Foot for the lowest gearbox of a rover's arm, between the gearbox and a 5 mm plate on the deck. Datum: the plate's top, on the arm's turning axis.

- The gearbox housing is 120 mm in diameter with a flat back. The foot seats it and encloses its lower end.
- Four M5 screws come up through the plate into the housing, on a 106 mm circle.
- A motor adapter projects 5 mm below the housing's back. Its ears reach 34.5 mm from the axis, and it must still enter the plate's window, which centres it.
- The plate's own screw heads begin 67.5 mm from the axis.
- A sensor lead crosses 28 mm above the plate.
- The arm tilts the joint with up to 180 Nm.
- Outdoors, dusty; one a year.

Floor thickness is the size that matters. At 3 mm, the adapter still stands 2 mm into the plate's window and centres the gearbox there.

The ring is turned from 6061-T6 hollow bar as a shallow cup. Its 120.1 mm recess takes 21 mm of the housing, and its 72 mm bore clears the adapter's ears by 1.5 mm. Outside it is 132 mm, just inside the plate's screw heads, and 24 mm high, below the sensor lead.

The arm turns, so it can tilt the joint toward any side. The worst is along a diagonal of the screws: two then lie on the tilting axis and the other two 53 mm either side of it, so 180 Nm is 1.7 kN on each of those two. All four clamp housing, floor and plate together, which leaves the thin floor in compression only. Their holes are 5.5 mm. A small step runs round the outside, 11 mm up.

The part in CadQuery (millimetres):

```python
"""Base ring."""

import cadquery as cq

LARGE_D = 120
LARGE_EARS_R = 29
LARGE_EAR_R = 5.5
LARGE_MOUNT_R = 53
BASE_RING_D = 132
BASE_RING_H = 24
BASE_RING_FLOOR = 3
BASE_RING_STEP = 11
CLEAR = {3: 3.4, 4: 4.5, 5: 5.5, 6: 6.6}

bore = 2 * (LARGE_EARS_R + LARGE_EAR_R + 1.5)
outer_r = BASE_RING_D / 2
upper_r = (BASE_RING_D - 1.5) / 2
inner_r = (LARGE_D + 0.1) / 2

# The half section, as (radius, z), with its chamfers
section = [
    (bore / 2, 0),
    (outer_r - 0.5, 0),
    (outer_r, 0.5),
    (outer_r, BASE_RING_STEP),
    (upper_r, BASE_RING_STEP + 0.5),
    (upper_r, BASE_RING_H - 2),
    (upper_r - 2, BASE_RING_H),
    (inner_r + 0.5, BASE_RING_H),
    (inner_r, BASE_RING_H - 0.5),
    (inner_r, BASE_RING_FLOOR),
    (bore / 2, BASE_RING_FLOOR),
]
ring = cq.Workplane("XZ").polyline(section).close().revolve(360, (0, 0), (0, 1))

mount_holes = (
    cq.Workplane("XY")
    .polarArray(LARGE_MOUNT_R, 45, 360, 4)
    .circle(CLEAR[5] / 2)
    .extrude(BASE_RING_FLOOR)
)

result = ring.cut(mount_holes)
```
